- Carries a robot's body shells on its mast, at waist and chest, in front and behind. One shape should serve all four places.
- Datum: midway between two 20 mm square slotted uprights, whose axes stand at x ±40.
- Each upright has a 4 mm cross pin, 16 mm below the datum, that sets the height.
- Shell seats lie 72 mm out from the uprights' axes, at x ±66. Front shells are screwed on from inside at the datum's height, with 3.5 mm screws. Rear shells are screwed on from outside, 22 mm above and below it, with M4.
- Up to three in-line plugs clip into 5 mm holes 22 mm apart, in sheet of 2 mm. A cable bundle is tied at the middle.
- Cables pass at the sides.
- Load: a visitor's push of 30 N on the shell, from any side.
- 4,000 a year, indoors.

Two flat seats 62 mm in front of a flat mast call for a hat section, and 2 mm 5052-H32 suits the plug clips. The blank is laser-cut, so one piece can carry the holes for all four places at no extra work: plain 4 mm holes at mid-height for the front shells, and 5.4 mm holes for pressed-in nuts 22 mm above and below for the rear ones.

A round hole and a short slot go over the uprights' pins. The pins set the height, and the slot allows for the uprights' spacing. Two M4 screws then only clamp.

I make it 60 mm high to hold both rows of nuts. A sideways push of 30 N puts 15 N on each leg, which is 60 mm long. That is 0.9 N m at the root, or 22 MPa. A 30 mm window in each leg lets cables through, and the stress beside it is only about 25 MPa, as the lever there is shorter.

The part in CadQuery (millimetres):

```python
"""Shell bracket. Drawn in front, about z = 0. The front shell uses the middle holes, the rear shells nuts in the outer ones."""

import cadquery as cq

SCREW_HOLE = 4
BRACKET_X = 66
BRACKET_Y = 72
BRACKET_PITCH = 44
MEDIUM = 2
CLEAR = {3: 3.4, 4: 4.5, 5: 5.5}  # screw holes
CLINCH_HOLE = 5.4
CLIP_HOLE = 5
UPRIGHT = 20
UPRIGHT_X = 40
LOCATOR_D = 4
LOCATOR_DOWN = 16
TIE_W = 4.8
TIE_T = 1.3
TIE_SPAN = 16
PLUG_PITCH = 22
BRACKET_H, BRACKET_LEG_X = 60, 52


def pairs(spots):
    return [(side * x, *rest) for x, *rest in spots for side in (1, -1)]


def grid(w, h, x=0, y=0):
    return [(x + i * w / 2, y + j * h / 2) for j in (1, -1) for i in (1, -1)]


def holes(plane, spots, d):
    """Cutters for holes through all, to each side of the plane."""
    return cq.Workplane(plane).pushPoints(spots).circle(d / 2).extrude(200, both=True)


def round_bends(piece, x, y, r):
    """Rounds the upright edges at (x, y) and (-x, y)."""
    return (
        piece.edges("|Z")
        .filter(lambda e: abs(abs(e.Center().x) - x) < 0.01 and abs(e.Center().y - y) < 0.01)
        .fillet(r)
    )


UPRIGHTS = pairs([(UPRIGHT_X, 0)])

web, ear, tip = -(UPRIGHT + MEDIUM) / 2, MEDIUM / 2 - BRACKET_Y, BRACKET_X + 9
half = MEDIUM / 2
leg_in, leg_out = BRACKET_LEG_X - half, BRACKET_LEG_X + half
right = [
    (leg_in, web - half),
    (leg_in, ear - half),
    (tip, ear - half),
    (tip, ear + half),
    (leg_out, ear + half),
    (leg_out, web + half),
]
left = [(-x, y) for x, y in reversed(right)]
bracket = cq.Workplane("XY").polyline(right + left).close().extrude(BRACKET_H / 2, both=True)

# square bends of inner radius MEDIUM
bracket = round_bends(bracket, leg_out, web + half, 2 * MEDIUM)
bracket = round_bends(bracket, leg_in, web - half, MEDIUM)
bracket = round_bends(bracket, leg_in, ear - half, 2 * MEDIUM)
bracket = round_bends(bracket, leg_out, ear + half, MEDIUM)
bracket = bracket.edges("|Y").edges("<X or >X").fillet(4)

bracket = (
    bracket.cut(holes("XZ", UPRIGHTS, CLEAR[4]))
    .cut(holes("XZ", pairs([(BRACKET_X, 0)]), SCREW_HOLE))
    .cut(holes("XZ", grid(2 * BRACKET_X, BRACKET_PITCH), CLINCH_HOLE))
    .cut(holes("YZ", [((web + ear) / 2, 0)], 30))
    .cut(holes("XZ", [(k * PLUG_PITCH, 0) for k in (-1, 0, 1)], CLIP_HOLE))
)

# a hole and a slot go on the uprights' pins
bracket = bracket.cut(holes("XZ", [(UPRIGHT_X, -LOCATOR_DOWN)], LOCATOR_D + 0.1))
bracket = bracket.cut(
    cq.Workplane("XZ")
    .center(-UPRIGHT_X, -LOCATOR_DOWN)
    .slot2D(1.5 + LOCATOR_D + 0.1, LOCATOR_D + 0.1)
    .extrude(UPRIGHT)
)

# for a cable tie
bracket = bracket.cut(
    cq.Workplane("XZ")
    .pushPoints(pairs([(TIE_SPAN / 2 + (TIE_T + 1) / 2, 0)]))
    .rect(TIE_T + 1, TIE_W + 1.2)
    .extrude(UPRIGHT)
    .edges("|Y")
    .fillet(0.5)
)

result = bracket
```
